Between a robot's tool face and its gripper cylinder sits this adapter. The tool face is 63 mm across, with a 31.5 mm pilot recess 6 mm deep, four M6 threads on a 50 mm circle at 45°, and a 6 mm dowel 25 mm from the centre. The cylinder is 140 x 50 mm; four M5 screws come through it, 40 mm to each side along its length and 15.5 mm across. Its back must stand at least 36 mm off the tool face, or its corners strike the wrist at full bend. Tongs and a 13 kg billet hang on it, the billet 278 mm from the tool face. The adapter's own mass counts against a payload of 16 kg. The place is warm and dusty but shielded from the billet. Plan for 1,500 a year.

I make it 38 mm high, 2 mm more than the wrist needs. The billet's weight gives 13 × 9.81 × 0.278 = 35 N m, which is little for a body this thick. Mass decides instead: in 6061 aluminium it weighs about 0.4 kg, in steel it would be 1.2.

It is round, so it is turned from bar. The body is 63 mm across, like the tool face. It widens to a 96 mm flange, 12 mm thick, because the cylinder's screws lie 43 mm from the centre. Their M5 threads go right through the flange.

The M6 screws pass down the body, with their heads in counterbores 8 mm deep, so the cylinder lies flat over them. A 5 mm spigot centres the adapter in the 6 mm recess without touching its floor, and the dowel sets its angle. A 20 mm bore through the middle saves a little weight. The finish is anodised.

The model, in CadQuery:

```python
"""Adapter."""

import cadquery as cq

SLIP = 0.04
LEAD_IN = 0.5
CLEAR = {3: 3.4, 4: 4.5, 5: 5.5, 6: 6.6, 8: 9, 10: 11, 12: 13.5, 16: 18.5}
TOOL_PILOT, TOOL_SCREWS, TOOL_DOWEL = 31.5, 50, (0, 25)  # ISO 9409-1-50-4-M6
ADAPTER_H, GRIPPER_SCREWS = 38, [(-40, 15.5), (-40, -15.5), (40, 15.5), (40, -15.5)]

# turned body, with a lead-in chamfer on each square edge
pilot = (
    cq.Workplane("XY", origin=(0, 0, -5))
    .circle((TOOL_PILOT - SLIP) / 2)
    .extrude(5)
    .faces("<Z").edges().chamfer(LEAD_IN)
)
neck = cq.Workplane("XY").circle(63 / 2).extrude(26).faces("<Z").edges().chamfer(LEAD_IN)
flange = (
    cq.Workplane("XY", origin=(0, 0, 26))
    .circle(96 / 2)
    .extrude(ADAPTER_H - 26)
    .edges("%CIRCLE").chamfer(LEAD_IN)
)
bore = cq.Workplane("XY", origin=(0, 0, -5)).circle(20 / 2).extrude(ADAPTER_H + 5)
piece = (
    pilot.union(neck).union(flange).cut(bore)
    .edges("%CIRCLE").edges(cq.selectors.RadiusNthSelector(0)).chamfer(LEAD_IN)
)

# flange screws and gripper screws
top = cq.Workplane("XY", origin=(0, 0, ADAPTER_H))
piece = (
    piece.copyWorkplane(top)
    .polarArray(TOOL_SCREWS / 2, 45, 360, 4)
    .cboreHole(CLEAR[6], 11, 8)
    .copyWorkplane(top)
    .pushPoints(GRIPPER_SCREWS)
    .hole(5, 12)
)

# dowel, reamed from below
dowel = (
    cq.Workplane("XY").center(*TOOL_DOWEL).circle(6 / 2).extrude(9)
    .union(cq.Workplane("XY").center(*TOOL_DOWEL).circle(6 / 2 - 0.1).extrude(9 + 1))
)

result = piece.cut(dowel)
```
